The downstream half of a disposable turbine air filter supports the pad, seals to the housing and holds back water. Datum: centre of the sealing face, x across, y up, z upstream.

- Gasket at z = 0: flat band at least 18 mm wide, inside a 592 mm square.
- Front tray: walls 589 mm square inside, glued on with a 0.3 mm film; its front fold starts at z = 22. Drains: 6 mm, bottom wall, x = ±80 and ±240, z = 16.
- Its side walls end at |y| = 292, but from z = 1 to 11 lips reach 295.5. Catch these at z = 11.
- Its bars: 16 mm wide, at 45°, between diamonds at 160 mm pitch, one centred. Align with them.
- Pad: 587.4 mm square, compressible, bonded to both trays. The hot melt round its rear edge also plugs the notches where this tray's folds meet. Total air load 88 N, about half on each; 30 mm free downstream.
- Water stands 26 mm deep at the downstream face.
- Up to 70 °C. Make 20,000 a year.

Standing water sets the border. It reaches 40 mm in from the panel's edge, so the window sill is 36.7 mm above the inside floor, against 26 mm of water. It also leaves 35 mm flat for the gasket.

The tray is 1.5 mm PP sheet, die-cut and folded hot, because a flat blank can carry the lattice, walls and catches together. It measures 588.4 mm outside, leaving the glue its 0.3 mm, and its walls stop at z = 22, where the front fold starts. The flat bars bow into the free space and carry their 44 N mostly in tension.

Tabs from the side walls turn the corners and are welded inside the top and bottom walls, keeping the box square. They taper by 9 mm to clear the neighbouring barbs in the flat blank, and stop 3 mm below the wall edge to leave a small corner drain.

The barbs catch the lips at z = 11 by 0.8 mm. Their ramps guide the lips over them on closing.

The part in CadQuery (millimetres):

```python
"""Inner tray. The downstream half: a box with welded corners, whose bars lie behind the front ones."""

import cadquery as cq
from math import sqrt

FACE = 592  # fits the 610 x 610 holding frame of EN 15805
DEPTH = 25
SHEET = 1.5  # polypropylene; the rim bears the inward pull of the loaded bars
FOLD_R = SHEET  # inside radius; the creases are folded hot over a form
FOLD_OUT = FOLD_R + SHEET
GLUE_LINE = 0.3  # hot melt between the lapped walls
REAR_BORDER = 40  # sealing face; stiffens the rim, and dams the 26 mm of water that stands at this face
PITCH = 160  # of the diamonds, across and down
COLUMNS = 4
BAR = 16
WINDOW_R = 8
DIAMOND = PITCH / sqrt(2) - BAR
DRAIN_D = 6  # coalesced water leaves through both bottom walls
DRAIN_BACK = 9  # behind the front face, ahead of the hot melt that seals the lap
SETBACK = 1  # of the outer walls' edge, so that only the rear border meets the holding frame's gasket
INNER_RELIEF = 4.5
INNER = dict(size=FACE - 2 * (SHEET + GLUE_LINE), depth=DEPTH - FOLD_OUT, border=REAR_BORDER, relief=INNER_RELIEF, drain=DEPTH - DRAIN_BACK)
ROOM = INNER["size"] - 2 * SHEET
TAB_LENGTH, TAB_TAPER, TAB_R = 25, 9, 3  # round the corners of the inner tray
CORNER_DRAIN = 3  # the tabs stop short of the walls' upstream edge, so the panel drains whichever edge is down
TAB_TOP = INNER["depth"] - CORNER_DRAIN
LIP_WIDTH = 10
CATCH, BARB_LAND = 0.8, 2  # the barbs that the lips snap behind


def windows(border):
    """Two staggered grids of diamonds, clipped by the border: 25 openings."""
    lattice = cq.Workplane("XY")
    for count in (COLUMNS, COLUMNS - 1):
        lattice = lattice.rarray(PITCH, PITCH, count, count).polygon(4, DIAMOND * sqrt(2)).extrude(SHEET)
    clip = cq.Workplane("XY").rect(FACE - 2 * border, FACE - 2 * border).extrude(SHEET)
    return lattice.intersect(clip).edges("|Z").fillet(WINDOW_R)


def channel(plane, span, legs, length):
    """The sheet folded to a U, with its back on z = 0."""
    side = span / 2
    return (
        cq.Workplane(plane)
        .workplane(offset=-length / 2)
        .moveTo(-side, legs)
        .vLineTo(FOLD_OUT)
        .tangentArcPoint((FOLD_OUT, -FOLD_OUT))
        .hLineTo(side - FOLD_OUT)
        .tangentArcPoint((FOLD_OUT, FOLD_OUT))
        .vLineTo(legs)
        .hLineTo(side - SHEET)
        .vLineTo(FOLD_OUT)
        .tangentArcPoint((-FOLD_R, -FOLD_R))
        .hLineTo(FOLD_OUT - side)
        .tangentArcPoint((-FOLD_R, FOLD_R))
        .vLineTo(legs)
        .close()
        .extrude(length)
    )


def barb():
    """Corners of a barb, its square catch first and its ramp last: along the inner wall, and up it."""
    root, tip, catch = INNER["size"] / 2 - FOLD_OUT, FACE / 2 - SHEET + CATCH, SETBACK + LIP_WIDTH
    return [(root, catch), (tip, catch), (tip, catch + BARB_LAND), (root, INNER["depth"])]


def tray(size, depth, border, relief, drain):
    """One folded blank: the lattice on z = 0, and four walls toward +z."""
    # face and side walls
    folded = channel("XZ", size, depth, size - 2 * relief)
    # top and bottom walls
    folded = folded.union(channel("YZ", size, depth, size - 2 * FOLD_OUT))
    # a drain under each column of windows
    drains = (
        cq.Workplane("XZ", origin=(0, -size / 2, drain))
        .rarray(PITCH, 1, COLUMNS, 1)
        .circle(DRAIN_D / 2)
        .extrude(-SHEET)
    )
    return folded.cut(windows(border)).cut(drains)


half = INNER["size"] / 2
tip = half - TAB_LENGTH

# corner tabs, welded inside the top and bottom walls
tabs = (
    cq.Workplane("XY")
    .rect(2 * half, ROOM)
    .extrude(TAB_TOP)
    .edges("|Z")
    .fillet(FOLD_OUT)
    .faces("|Z")
    .shell(-SHEET)
)

# they close the corners down to the folds
tab = (
    cq.Workplane("XZ", origin=(0, half, 0))
    .polyline([(half - FOLD_OUT, FOLD_OUT), (half, FOLD_OUT), (half, TAB_TOP), (tip, TAB_TOP), (tip, FOLD_OUT + TAB_TAPER)])
    .close()
    .extrude(2 * half)
    .edges("|Y and <X")
    .fillet(TAB_R)
    .mirror("YZ", union=True)
)

# barbs at the ends of the top and bottom walls
barbs = (
    cq.Workplane("XZ", origin=(0, -half, 0))
    .polyline(barb())
    .close()
    .extrude(-SHEET)
    .mirror("YZ", union=True)
    .mirror("XZ", union=True)
)

result = tabs.intersect(tab).union(tray(**INNER)).union(barbs)
```
